A trigger wire has to leave a nitrogen-filled ceramic housing without a leak. This part is its way out and its outer terminal. Heights are from the ceramic's top face.

- Ceramic: alumina, socket 3.2 mm across and 2 mm deep, with a 1.2 mm hole below, 0.5 mm off the socket's axis.
- Inner wire: solid, 0.4 mm, threaded up from below when the housing is put on. The opening is closed on it afterwards, without heating the ceramic joint.
- Outer wire: stranded, 0.34 mm², attached outside by solder and covered with shrink tube.
- A metal cup's edge is 3.05 mm from the socket's axis, at the ceramic's face. Keep at least 1 mm away.
- 0.2 A, 3.5 V.
- For 20,000 devices a year, one each.

The wire comes last, so the part stays open until then and is pinched shut: a plain tube, cut to length. Kovar suits the braze to alumina, being close to it in expansion.

The tube is 3 mm outside with a 0.4 mm wall. Its 2.2 mm bore just spans the ceramic's offset hole, so the wire meets no step on its way up. The outside leaves 0.2 mm in the socket for braze and 1.55 mm to the cup's edge.

It is 13 mm long: 2 mm in the socket and 11 mm above. The last 4 mm are pressed flat to 0.8 mm thick and about 4.5 mm wide, and a weld there seals the wire in. That keeps the heat 7 mm or more above the ceramic. The flat's side also gives the outer wire a place to be soldered.

CAD program (build123d, mm):

```python
"""Gate tube. Z = 0 is its lower end, on the socket's floor, 2 mm below the ceramic's top face."""

from math import pi
from build123d import *

GATE_D, GATE_WALL, GATE_L, GATE_FLAT = 3, 0.4, 13, 4
RUN_OUT = 1.2  # diameters in which a flattened tube is round again


def flat_width(d, wall):
    """Width of a tube that is pressed shut."""
    return pi * (d - wall) / 2 + wall


def slot_loft(rows):
    """A solid through round-ended sections: height, width, thickness and, if any, a shift along X and Y."""
    with BuildPart() as part:
        for z, width, thickness, *aside in rows:
            with BuildSketch(Plane((*(aside or (0, 0)), z), x_dir=(1, 0, 0))):
                SlotOverall(max(width, thickness + 0.02), thickness)
        loft(ruled=True)
    return part.part


d = GATE_D
wall = GATE_WALL
length = GATE_L
flat = GATE_FLAT
aside = 0

width, shut = flat_width(d, wall), length - flat
with BuildPart() as tube:
    add(slot_loft([(0, d, d), (shut - RUN_OUT * d, d, d), (shut, width, 2 * wall, 0, aside), (length, width, 2 * wall, 0, aside)]))
    bore = d - 2 * wall
    add(slot_loft([(0, bore, bore), (shut - RUN_OUT * d, bore, bore), (shut, width - 2 * wall, 0.05, 0, aside)]), mode=Mode.SUBTRACT)

result = tube.part
```
